This part hangs below a walking robot's pelvis, turns with the yaw shaft and carries the hip's roll joint. Datum: yaw (z, up) and roll (y, rearward) cross at 0.

- Yaw shaft's foot: 35 × 76, underside at z = 98, pilot 12 × 2, four M4 at x ±5, y ±33.
- Roll gear drum: lands at y = −34, pilot 28 × 5, six M4 and two 3 mm dowels on a 35 circle. It is 66 across from y = −37 forward, 72 from y = −48.
- Roll hub: 38 across, turns between y = −22 and 32 on two 28 × 7 bearings.
- Roll motor: 38 across, parallel to y at z = 68, reaching back to y = 46. Its encoder reaches 21 above its axis. Its 63 mm flange sits at y = −38 with four M3 on a 56 circle, 30 degrees off vertical, and slides ±0.6 in height.
- Cable clip: M4, rear face, z = 22.

Peak torque is 72 N m in roll and 64 in pitch. Dry lab; four a year.

The hub needs a bearing on each side, so the part is a fork, open downward, with a roof that takes the yaw foot. I mill it from a 7075-T6 block. Four a year don't pay for a casting pattern.

The bearings' centres are 61 mm apart, so the 64 N m pitch peak loads each with 64 / 0.061 = 1.05 kN. Both seats are bored in line from the front, and the rear one ends on a 24 mm lip that stops the outer ring. The cheeks are 12 mm thick at the bearings. The front face is at y = −38, with a recess 68 mm across and 4 mm deep that takes the drum down to its landing.

The motor passes through a 39.8 mm hole, which leaves 0.9 mm all round for its 0.6 mm of belt setting. Behind that, a pocket clears can and encoder and leaves 7.5 mm of roof for the M4 threads. A 35 mm channel on top keeps the yaw foot square.

One fit needs a change to the yaw shaft. A 76 mm foot ends at y = −38, flush with the front face, and the motor's flange rises to z = 99.5 there, 1.5 mm above the foot's underside. The two would touch, and a foot slightly too long would keep itself or the flange off its seat. So I ask the yaw shaft's designer for a foot 75.4 mm long, with pilot and screws where they are. It ends at y = −37.7, which leaves 0.3 mm to the flange; its rear end is free. The bracket's channel is open at both ends and takes it unchanged.

The part in CadQuery (millimetres):

```python
"""Hip bracket."""

import math
import cadquery as cq

PITCH = {3: 0.5, 4: 0.7}
TIGHT = 0.02
SNUG = 0.01
LEAD = 0.4
RACE_D, SEAT_W = 28, 7  # most joints run on two 6902
SEAT_D = RACE_D - SNUG  # a bearing's seat, bored to M7
LIP_D = 24


class Large:
    """Flat strain wave gear, size 20, and its drum. z = 0 is the ring's seat; the input is toward +z."""
    neck_end, neck_pcd = -30, 35


class Deep(Large):
    """Hip roll: the long cup of size 20, which bears 40 N m. It takes the same cover in the same place, clear of the thigh's swing,
    so its wider ring lies deeper, and its drum steps down and sinks into the bracket's cheek."""
    neck_end, foot_d = -34, 66


NECK_SCREWS = 6
DOWEL_D = 3
DOWEL_IN = 5.5
CHEEK_R = 21
CHEEK_T = 16
CHEEK_END = Large.neck_end - CHEEK_T  # inner face of the cheek that carries the drum
ROLL_CHEEK_T = Deep.neck_end - CHEEK_END
HIP_GAP = 54
MOTOR_D = 38
BELT_PITCH = 3
PINION_TEETH, HIP_TEETH = 16, 40
HIP_ROLL_BELT_TEETH = 74
BELT_SET = 0.6
MOTOR_PLAY = 2 * BELT_SET + 0.6


def pitch_r(teeth):
    return teeth * BELT_PITCH / (2 * math.pi)


def belt_runs(wheels):
    """Round wheels (x, y, r), anticlockwise: for each, the angle at which the belt meets it, its wrap and the straight run after it."""
    leave, runs = [], []
    for (x, y, r), (x2, y2, r2) in zip(wheels, wheels[1:] + wheels[:1]):
        apart = math.hypot(x2 - x, y2 - y)
        leave.append(math.atan2(y2 - y, x2 - x) - math.acos((r - r2) / apart))
        runs.append(math.sqrt(apart ** 2 - (r - r2) ** 2))
    return [(leave[k - 1], (leave[k] - leave[k - 1]) % math.tau, runs[k]) for k in range(len(wheels))]


def taut(wheels_at, teeth, low, high):
    """The wheels, moved between low and high until a belt of so many teeth is taut."""
    for _ in range(40):
        wheels = wheels_at(middle := (low + high) / 2)
        length = sum(w[2] * wrap + run for w, (_, wrap, run) in zip(wheels, belt_runs(wheels)))
        low, high = (middle, high) if length < teeth * BELT_PITCH else (low, middle)
    return wheels


HIP_ROLL_C = taut(lambda c: [(0, 0, pitch_r(HIP_TEETH)), (round(c, 2), 0, pitch_r(PINION_TEETH))], HIP_ROLL_BELT_TEETH, 40, 150)[1][0]
HIP_FRONT = -22
HIP_REAR = HIP_FRONT + HIP_GAP
BRACKET_TOP, BRACKET_ROOF, BRACKET_BACK, BRACKET_RIB, BRACKET_W = 104, 84, 44, -54, 75
YAW_PLATE_W = 35
YAW_PLATE_Z = 98
YAW_SCREWS = (10, 66)
YAW_PILOT_D = 12
FLANGE_ANGLES = (30, 150, 210, 330)
CLIP_THREAD = 7
CLIP_Z = 22


def front(y, z=0):
    """Workplane (x, z) at y; it extrudes toward -y."""
    return cq.Workplane("XZ", origin=(0, y, z))


def outline(plane, *points):
    """A closed wire through (u, v) or (u, v, corner radius)."""
    spots, ends = [cq.Vector(*p[:2]) for p in points], []
    for k, point in enumerate(points):
        p = spots[k]
        a, b = (spots[k - 1] - p).normalized(), (spots[(k + 1) % len(spots)] - p).normalized()
        half, r = a.getAngle(b) / 2, point[2] if len(point) > 2 else 0
        ends.append((p + a * (r / math.tan(half)), p + (a + b).normalized() * (r / math.sin(half) - r), p + b * (r / math.tan(half))) if r else (p, None, p))
    at = ends[0][2]
    wire = plane.moveTo(at.x, at.y)
    for start, middle, end in ends[1:] + ends[:1]:
        if (start - at).Length > 1e-6:
            wire = wire.lineTo(start.x, start.y)
        if middle is not None:
            wire = wire.threePointArc((middle.x, middle.y), (end.x, end.y))
        at = end
    return wire.close()


def both_sides(plane, *points):
    """The outline whose right half is given."""
    return outline(plane, *points, *[(-p[0], *p[1:]) for p in reversed(points)])


def bore(*stages, point=False, lead=0):
    """The room of a stepped hole from z = 0 down: stages are (diameter, depth)."""
    points, top = [(0, 0)], 0
    if lead:
        points, top = [(0, 0), (stages[0][0] / 2 + lead, 0)], -lead
    for d, depth in stages:
        points, top = points + [(d / 2, top), (d / 2, -depth)], -depth
    tip = stages[-1][0] / 2 / math.tan(math.radians(70)) if point else 0
    return cq.Workplane("XZ").polyline(points + [(0, top - tip)]).close().revolve(360, (0, 0, 0), (0, 1, 0)).val()


def tapped(size, depth):
    return bore((size, depth), (round(size - PITCH[size], 1), depth + round(4 * PITCH[size])), point=True)


def drills(room, places):
    """That hole's room at each point of a workplane on the drilled face."""
    return places.eachpoint(lambda spot: room.moved(spot), True)


face, motor = HIP_FRONT - CHEEK_T, HIP_ROLL_C
seat = HIP_FRONT - ROLL_CHEEK_T
flange, pcd = 63, 56

bracket = both_sides(
    front(BRACKET_BACK),
    (CHEEK_R, -CHEEK_R, CHEEK_R), (CHEEK_R, 18, 20), (BRACKET_W / 2, 45, 6), (BRACKET_W / 2, 62, 6), (26, BRACKET_TOP, 6),
).extrude(BRACKET_BACK - BRACKET_RIB)
bracket = bracket.intersect(outline(
    cq.Workplane("YZ"),
    (face, -30), (face, 26, 8.5), (BRACKET_RIB, 45, 5), (BRACKET_RIB, 62, 5), (face, 100, 8.5), (face, 110), (BRACKET_BACK, 110), (BRACKET_BACK, -30),
    (HIP_REAR, -30), (HIP_REAR, BRACKET_ROOF, 8.5), (HIP_FRONT, BRACKET_ROOF, 8.5), (HIP_FRONT, -30),
).extrude(BRACKET_W, both=True))

# between the two ribs
bracket = bracket.cut(front(face, motor).circle(flange / 2 + MOTOR_PLAY / 2).extrude(20))
bracket = bracket.cut(both_sides(front(face), (19, -30), (19, 24), (29, 48), (23, 120)).extrude(20))

# the drum's seat
bracket = bracket.cut(front(seat).circle(Deep.foot_d / 2 + 1).extrude(20))

# room for motor and encoder
bracket = bracket.cut(both_sides(front(HIP_FRONT), (20, motor - 20, 8.5), (20, motor + 22.5, 8.5)).extrude(HIP_FRONT - BRACKET_BACK))

# channel for the yaw shaft's foot
bracket = bracket.cut(cq.Workplane("XY", origin=(0, 0, YAW_PLATE_Z)).rect(YAW_PLATE_W, 120).extrude(12))

# the motor's hole and the threads for its sleeve
flange_spots = [(pcd / 2 * math.sin(math.radians(a)), pcd / 2 * math.cos(math.radians(a))) for a in FLANGE_ANGLES]
bracket = bracket.cut(front(face, motor).circle((MOTOR_D + MOTOR_PLAY) / 2).extrude(-CHEEK_T))
bracket = bracket.cut(drills(tapped(3, 7), front(face, motor).pushPoints(flange_spots)))

# the yaw shaft's screws and pilot
yaw_face = cq.Workplane("XY", origin=(0, 0, YAW_PLATE_Z))
bracket = bracket.cut(drills(bore((4, 13)), yaw_face.rarray(*YAW_SCREWS, 2, 2)))
bracket = bracket.cut(drills(bore((YAW_PILOT_D, 13), lead=LEAD), yaw_face.pushPoints([(0, 0)])))

# both bearing seats, bored in line from the drum's side, each with its lead-in
through = ROLL_CHEEK_T + HIP_GAP + SEAT_W
beyond = BRACKET_BACK - HIP_REAR - SEAT_W
bracket = bracket.cut(drills(bore((SEAT_D, through), (LIP_D, through + beyond), lead=LEAD), front(seat).pushPoints([(0, 0)])))
bracket = bracket.cut(drills(bore((SEAT_D, SEAT_W), lead=LEAD), front(HIP_REAR).pushPoints([(0, 0)])))

# screw and dowel holes for the drum
bracket = bracket.cut(drills(bore((4, ROLL_CHEEK_T)), front(seat).polarArray(Large.neck_pcd / 2, 90, 360, NECK_SCREWS)))
dowel_hole = bore((DOWEL_D - TIGHT, DOWEL_IN), (DOWEL_D - 0.2, DOWEL_IN + 2), point=True)
bracket = bracket.cut(drills(dowel_hole, front(seat).pushPoints([(-Large.neck_pcd / 2, 0), (Large.neck_pcd / 2, 0)])))

# thread for the cable clip
bracket = bracket.cut(drills(tapped(4, CLIP_THREAD), cq.Workplane("ZX", origin=(0, BRACKET_BACK, CLIP_Z)).pushPoints([(0, 0)])))

result = bracket
```
